The last reducer in a painting arm's wrist must sit exactly in line with its input shaft. This part holds the shaft's bearings and centres the reducer on them.

Depths are below the wrist body's front face:
- body: Ø54 H7 bore, 12 mm deep, its first 2.8 mm widened to Ø57.2 for a 2 mm O-ring that seals on this part; then Ø24 H7 deeper in; four M3 threads on Ø38 in the step between them;
- two ball bearings, 8 × 16 × 5, at 37 to 32 mm and at 12 to 7 mm;
- reducer: it sits on the front face, and its Ø54 mouth needs a centring rim that stands 2 mm proud;
- the shaft's input hub, Ø19, begins 3.5 mm above the face.

The gears load the shaft with about 80 N sideways and 20 N along it, either way. The wrist is at the end of the arm, so weight counts. 300 a year.

If body, bearings and reducer were lined up separately, their errors would add. Here one turned piece carries both bearings and the rim that the reducer sits on. It is 6061 aluminium, because the loads are small and the weight hangs on the wrist.

The stem is 23.97 mm across and 25 mm long. The flange is 53.97 mm across and 14 mm thick: 12 mm fill the body's bore and 2 mm stand proud for the reducer. The second end is turned in bored soft jaws, which keeps it true to the first.

Each bearing presses into a 15.99 mm seat. Between them a 13.6 mm lip, 20 mm long, holds both outer rings apart and takes thrust either way. Above the outer bearing the bore opens to 22 mm, so that the bearing drops freely to its seat.

The M3 heads sit in pockets 5 mm deep, below the rim, where the reducer's turning parts can't touch them.

The model, in build123d:

```python
"""Bearing cartridge. z = 0 is the stem's inner end, 37 mm below the wrist body's front face, and z points out to the reducer.

WRIST_END (that face), CARTRIDGE_SEAT and MITRE_BACK (the stem's inner end) are measured along the shaft from the wrist's centre."""

import math
from typing import NamedTuple
from build123d import *

X = Vector(1, 0, 0)
Y = Vector(0, 1, 0)
PITCH = {2: 0.4, 3: 0.5, 4: 0.7, 5: 0.8, 6: 1, 8: 1.25, 10: 1.5, 12: 1.75}  # ISO 261 coarse
CLEARANCE = {2: 2.4, 3: 3.4, 4: 4.5, 5: 5.5, 6: 6.6, 8: 9, 10: 11, 12: 13.5}  # ISO 273 medium
COUNTERBORE = {3: 6, 4: 8, 5: 10, 6: 12, 8: 15, 10: 18, 12: 22}
DRILL_POINT = 140
SEAL_CONE = 20  # DIN 3760
SLIP = 0.03  # a spigot is this much under its H7 bore
PRESS = 0.02  # the seats of these small bearings take half of it as interference
GROOVE_WIDTH = 2.8
GROOVE_DEPTH = 1.6


def on(point, out, x=None):
    """The place at a point whose z points along out."""
    return Location(Plane(point, x_dir=x or (Y if abs(out.X) > 0.9 else X), z_dir=out))


def bolt_circle(place, d, count, start=0.0):
    return [(place * Rot(0, 0, start + 360 * k / count) * Pos(d / 2, 0)).position for k in range(count)]


class Holes(NamedTuple):
    """Like holes in one face. kind: drill, sink (flat-bottomed), ream or tap; depth is that of the full diameter or thread."""

    name: str
    spots: list
    out: Vector
    d: float
    depth: float
    kind: str = "drill"
    fine: float = 0

    @property
    def pitch(self):
        return self.fine or PITCH[self.d]

    @property
    def pilot(self):
        """Diameter and depth of the hole that is drilled first."""
        if self.kind == "tap":
            return round((self.d - self.pitch) * 10 + 0.01) / 10, self.depth + 2 * self.pitch
        return (self.d - 0.2, self.depth + 1) if self.kind == "ream" else (self.d, self.depth)

    @property
    def flat(self):
        """Seats, and the pilots of large threads, have a flat bottom."""
        return self.kind == "sink" or self.kind == "tap" and self.d > 16

    def within(self, place):
        """The same holes in the coordinates of a piece that stands at place."""
        plane = Plane(place)
        return self._replace(spots=[plane.to_local_coords(Vector(p)) for p in self.spots], out=plane.to_local_coords(plane.origin + self.out))

    def threads(self):
        ends = [[[round(v, 3) for v in p] for p in (Vector(s), Vector(s) - self.out * self.depth)] for s in self.spots]
        return [{"male": False, "d": self.d, "pitch": self.pitch, "from": a, "to": b} for a, b in ends]


class Screws(NamedTuple):
    """Like socket screws. spots lie on the tapped face, out points to the heads, grip is what lies under them."""

    name: str
    spots: list
    out: Vector
    size: int
    grip: float
    length: int

    def seats(self, above=0.0):
        return [Vector(p) + self.out * (self.grip + above) for p in self.spots]

    def tapped(self, depth=None):
        return Holes(self.name, self.spots, self.out, self.size, depth or self.length - self.grip + 1.5 * PITCH[self.size], "tap")

    def clear(self):
        return Holes(self.name, self.seats(), self.out, CLEARANCE[self.size], self.grip + 0.5)

    def clear_from_joint(self):
        return Holes(self.name, self.spots, -self.out, CLEARANCE[self.size], self.grip + 2)

    def sunk(self, depth, d=None):
        return Holes(self.name + " seat", self.seats(depth), self.out, d or COUNTERBORE[self.size], depth, "sink")


class Turned(NamedTuple):
    """A round piece as steps of (diameter, length) from z = 0, outside and inside, with broken edges and perhaps a rounded far end."""

    outside: list
    inside: list = ()
    edge: float = 0.5
    nose: float = 0
    cone: float = 0  # diameter at the tip of a far end that leads a lip seal on
    groove: tuple = ()  # for an O-ring: the bore that it seals in, and its height
    bell: float = 0  # radius of the bore's mouth at the far end

    @property
    def length(self):
        return sum(length for _, length in self.outside)

    def section(self):
        def corners(steps):
            z, points = 0, []
            for d, length in steps:
                points += [(d / 2, z), (d / 2, z := z + length)]
            return points

        rest = self.length - sum(length for _, length in self.inside)
        points = corners(self.outside) + corners([*self.inside, *([(0, rest)] if rest > 1e-6 else [])])[::-1]
        around = zip(points[-1:] + points, points, points[1:] + points[:1])
        proud = [b for a, b, c in around if b[0] and (b[0] - a[0]) * (c[1] - b[1]) > (b[1] - a[1]) * (c[0] - b[0])]
        tip = corners(self.inside)[-1] if self.bell else corners(self.outside)[-1] if self.nose or self.cone else None
        if self.cone:
            rise = (tip[0] - self.cone / 2) / math.tan(math.radians(SEAL_CONE))
            points[points.index(tip):points.index(tip) + 1] = [(tip[0], tip[1] - rise), (self.cone / 2, tip[1])]
        with BuildSketch() as half:
            Polygon(*points, align=None)
            if self.nose or self.bell:
                fillet(half.vertices().sort_by_distance(tip)[0], self.nose or self.bell)
            chamfer([half.vertices().sort_by_distance(p)[0] for p in proud if p != tip], self.edge)
        return Plane.XZ * half.sketch.face()


WRIST_END = 55
MITRE_BACK = 18
SMALL_D = 16
SMALL_WIDTH = 5
SMALL_LIP = 13.6
J6_PILOT = 54
CARTRIDGE_D, CARTRIDGE_SEAT, CARTRIDGE_PROUD = 24, 43, 2  # the cartridge carries the shaft's bearings, and its proud rim centres the unit on them
CARTRIDGE_LIP = CARTRIDGE_SEAT - MITRE_BACK - SMALL_WIDTH  # between its two bearings; it takes thrust either way
CARTRIDGE_FLANGE = WRIST_END + CARTRIDGE_PROUD - CARTRIDGE_SEAT
CARTRIDGE = Turned([(CARTRIDGE_D - SLIP, CARTRIDGE_SEAT - MITRE_BACK), (J6_PILOT - SLIP, CARTRIDGE_FLANGE)],
                   [(SMALL_D - PRESS / 2, SMALL_WIDTH), (SMALL_LIP, CARTRIDGE_LIP), (SMALL_D - PRESS / 2, SMALL_WIDTH), (22, CARTRIDGE_FLANGE - SMALL_WIDTH)], 0.3)


def j6(x):
    return on((x, 0, 0), X)


CARTRIDGE_AT = j6(MITRE_BACK)
CARTRIDGE_SCREWS = Screws("Cartridge screw", bolt_circle(j6(CARTRIDGE_SEAT), 38, 4, 45), X, 3, 9, 16)


def drill(*groups):
    """Cuts holes into the piece that is being built; threads are plain, at their major diameter."""
    cutters = []
    for holes in groups:
        d, depth = holes.pilot
        point = 0 if holes.flat else d / 2 / math.tan(math.radians(DRILL_POINT / 2))
        step = [(holes.d / 2, -holes.depth), (d / 2, -holes.depth)] if d < holes.d else []
        outline = Wire.make_polygon([(r, 0, z) for r, z in [(0, 0), (holes.d / 2, 0), *step, (d / 2, -depth), (0, -depth - point)]])
        cutter = Solid.revolve(Face(outline), 360, Axis.Z)
        cutters += [cutter.moved(on(spot, holes.out)) for spot in holes.spots]
    add(cutters, mode=Mode.SUBTRACT)


def local(place, *groups):
    return [holes.within(place) for holes in groups]


CARTRIDGE_HOLES = local(CARTRIDGE_AT, CARTRIDGE_SCREWS.sunk(CARTRIDGE_FLANGE - CARTRIDGE_SCREWS.grip), CARTRIDGE_SCREWS.clear())
shape = CARTRIDGE
holes = CARTRIDGE_HOLES

with BuildPart() as piece:
    revolve(shape.section(), Axis.Z)
    if shape.groove:
        d, z = shape.groove
        with BuildSketch(Plane.XY.offset(z)):
            Circle(d / 2 + 1)
            Circle(d / 2 - GROOVE_DEPTH, mode=Mode.SUBTRACT)
        extrude(amount=GROOVE_WIDTH / 2, both=True, mode=Mode.SUBTRACT)
    if holes:
        drill(*holes)

result = piece.part
```
